The roll shaft joins a robot's forearm to the hollow reducer that rolls it, and lets the wrist cables through. Datum: the reducer's output face, z = 0, with the forearm toward +z.

- Reducer output: 62 mm across, eight M4 threads on 46 mm.
- Support bearing: 80 × 100 × 10 mm, from z = 27 to 37. Its inner ring is tight on the shaft.
- Housing: 100 mm bore; a 123 mm recess from z = 38 to its front face at z = 43.
- Forearm: root face at z = 49, with a 70 mm bore 5 mm deep. Eight M5 screws on 106 mm, in pairs at 34° and 56° in each quarter, through an 8 mm flange.
- Cable tube: bonded in at z = 0 to 8, 20.96 mm across, with a 25 mm collar beyond. It also keeps the grease in.
- Loads: 56 N m torque at peak, 81 N m bending at the bearing.
- 300 a year; the front rim stays visible.

Everything on this part is round and must run true to one axis, so it is turned from C45. The reducer pilot, tube seat and bearing seat are cut in one chucking.

An 8 mm floor takes the M4 screws and gives the cable tube its 21 mm seat. A 2 mm rim below it centres on the reducer's output. Beyond the floor the shaft opens to a 62 mm bore, so the screws can be reached and the cables have room. Between floor and bearing the wall is 5 mm, under a 72 mm outside diameter; 81 N m bends it at only 5 MPa.

The bearing seat is 80.01 mm, for the tight ring, and ends at an 85 mm shoulder. The forearm flange is 120 mm across, which clears the 123 mm recess, and 10 mm thick for the M5 threads. A short 69.96 mm spigot centres the forearm. The visible rim is painted.

The model, in OpenSCAD:

```openscad
// Roll shaft.

$fn = 192;

LEAD_IN = 0.5;
SLIP = 0.02;
PRESS = 0.01;
CLEAR_M4 = 4.5;

// Reducer output
WAVE20_OUT = 62;
WAVE20_OUT_Z = 22;
WAVE20_OUT_PCD = 46;
WAVE20_OUT_COUNT = 8;

J4_BEARING_D = 80;
J4_BEARING_W = 10;
ROLL_BEARING_Z = 27;
J4_REDUCER_X = -143;
ROOT_X = -214;
ROOT_PCD = 106;
ROOT_SPIGOT = 70;
J4_SHAFT_L = J4_REDUCER_X - WAVE20_OUT_Z - ROOT_X;

FIT = 2 * SLIP;
SHAFT_FLOOR = 8;
TUBE_SEAT = 21;
ROLL_SHOULDER = ROLL_BEARING_Z + J4_BEARING_W;

bottom = -2;
top = J4_SHAFT_L + 4;
bearing_r = (J4_BEARING_D + PRESS) / 2;
shoulder_r = 85 / 2;
flange_r = 120 / 2;
flange_z = 39;
spigot_r = (ROOT_SPIGOT - FIT) / 2;
eps = 0.01;

module ring(pcd, count, start = 0) {
    for (k = [0 : count - 1])
        rotate(start + 360 * k / count)
            translate([pcd / 2, 0, 0])
                children();
}

// Half section (r, z), with every free corner chamfered
module half_section() {
    e = LEAD_IN;
    outside = [
        [36 - e, bottom], [36, bottom + e], [36, 25],
        [bearing_r - e, 25], [bearing_r, 25 + e], [bearing_r, ROLL_SHOULDER],
        [shoulder_r - e, ROLL_SHOULDER], [shoulder_r, ROLL_SHOULDER + e], [shoulder_r, flange_z],
        [flange_r - e, flange_z], [flange_r, flange_z + e],
        [flange_r, J4_SHAFT_L - e], [flange_r - e, J4_SHAFT_L],
        [spigot_r, J4_SHAFT_L], [spigot_r, top - e], [spigot_r - e, top]
    ];
    bore_r = WAVE20_OUT / 2;
    seat_r = TUBE_SEAT / 2;
    inside = [
        [bore_r + e, top], [bore_r, top - e], [bore_r, SHAFT_FLOOR],
        [seat_r + e, SHAFT_FLOOR], [seat_r, SHAFT_FLOOR - e],
        [seat_r, e], [seat_r + e, 0],
        [bore_r, 0], [bore_r, bottom + e], [bore_r + e, bottom]
    ];
    polygon(concat(outside, inside));
}

difference() {
    rotate_extrude() half_section();

    // reducer screws
    ring(WAVE20_OUT_PCD, WAVE20_OUT_COUNT)
        translate([0, 0, -eps])
            cylinder(d = CLEAR_M4, h = SHAFT_FLOOR + 0.5 + eps);

    // forearm screws, M5 through the flange
    for (start = [34, 56])
        ring(ROOT_PCD, 4, start)
            translate([0, 0, J4_SHAFT_L - 12])
                cylinder(d = 5, h = 12 + eps);
}
```
